This is the back of a drone's charging base. It stands between a floor and a deck 80 mm apart and carries the mains inlet and the fan. Measure from the middle of its outer face, x along the wall, to the right as seen from inside the base.

- M4 screws come from above and below at x ±104 and ±312, 11 mm in from the outer face.
- Side walls butt against its inside. Their outer faces are 718 mm apart, and their flanges begin 23 mm in from this wall's outer face.
- Snap-in IEC C14 inlet at x 305: cut-out 27.5 x 31.5 mm.
- 60 mm fan at x -150, with M4 screws on a 50 mm square. It must breathe through the wall.
- The wall needs a protective-earth point near the inlet, for an M4 stud on the lower side.
- Indoors, IP20: no finger may reach the fan.
- It helps carry the deck under a landing drone. Yearly need: 40.

One bent channel can space the deck, hold the screws and carry earth. I laser cut it from 2 mm 5052, which takes the 2 mm inside bend radius, and fold a 22 mm flange at top and bottom. That stops 1 mm short of the side walls' flanges.

Each flange has four 5.4 mm holes for M4 clinch nuts, since 2 mm of aluminium is too thin for a good M4 thread. The lower flange also takes the earth stud at x 225, 80 mm from the inlet. The paint is masked there so that the joint is bare metal.

In front of the fan I cut seven upright slots, 4 mm wide at 8 mm pitch, their lengths following a 56 mm circle. They open about 1,230 mm² and are too narrow for a finger. All openings are cut flat, before bending.

The part in CadQuery (millimetres):

```python
"""Rear wall."""

import math
import cadquery as cq

CLEAR = {2.5: 2.9, 3: 3.4, 4: 4.5}


def corners(x, y):
    return [(x, y), (-x, y), (-x, -y), (x, -y)]


WALL_H = 80
WALL_T, WALL_BEND, WALL_FLANGE, WALL_INSET = 2, 2, 22, 1
RIM_INSET = 12
FLANGE_HOLE = RIM_INSET - WALL_INSET
CLINCH_HOLE, STUD_HOLE = 5.4, 4
LONG_WALL = 718
LONG_SCREWS = (-312, -104, 104, 312)
EARTH_AT = {"front": -70, "rear": 225, "side": 120}  # a stud on each wall, whose flange is bare round it
INLET_X = 305
INLET_CUT = (27.5, 31.5)
FAN_X = -150
FAN_SIZE = 60
FAN_HOLES = corners(25, 25)
VENT_W = 4
VENT_PITCH = 8


def channel(length, top_nuts, bottom_nuts, earth=None):
    """A bent wall: the web lies on z = 0, y is its height, the flanges point to +z."""
    inside = (
        cq.Workplane("XY", origin=(0, 0, WALL_T))
        .box(length, WALL_H - 2 * WALL_T, WALL_FLANGE, centered=(True, True, False))
        .edges("|X and <Z")
        .fillet(WALL_BEND)
    )
    wall = (
        cq.Workplane("XY")
        .box(length, WALL_H, WALL_FLANGE, centered=(True, True, False))
        .edges("|X and <Z")
        .fillet(WALL_BEND + WALL_T)
        .cut(inside)
    )
    for side, nuts in ((1, top_nuts), (-1, bottom_nuts)):
        holes = (
            cq.Workplane("XZ")
            .pushPoints([(x, FLANGE_HOLE) for x in nuts])
            .circle(CLINCH_HOLE / 2)
            .extrude(-side * WALL_H)
        )
        wall = wall.cut(holes)
    if earth is not None:
        wall = wall.cut(cq.Workplane("XZ").center(earth, FLANGE_HOLE).circle(STUD_HOLE / 2).extrude(WALL_H))
    return wall


wall = channel(LONG_WALL, LONG_SCREWS, LONG_SCREWS, EARTH_AT["rear"])
wall = wall.cut(cq.Workplane("XY").center(INLET_X, 0).rect(*INLET_CUT).extrude(WALL_T))
wall = wall.cut(
    cq.Workplane("XY")
    .pushPoints([(FAN_X + x, y) for x, y in FAN_HOLES])
    .circle(CLEAR[4] / 2)
    .extrude(WALL_T)
)
for k in range(-3, 4):
    vent = 2 * math.sqrt((FAN_SIZE / 2 - 2) ** 2 - (k * VENT_PITCH) ** 2)
    wall = wall.cut(
        cq.Workplane("XY").center(FAN_X + k * VENT_PITCH, 0).slot2D(vent, VENT_W, 90).extrude(WALL_T)
    )

result = wall
```
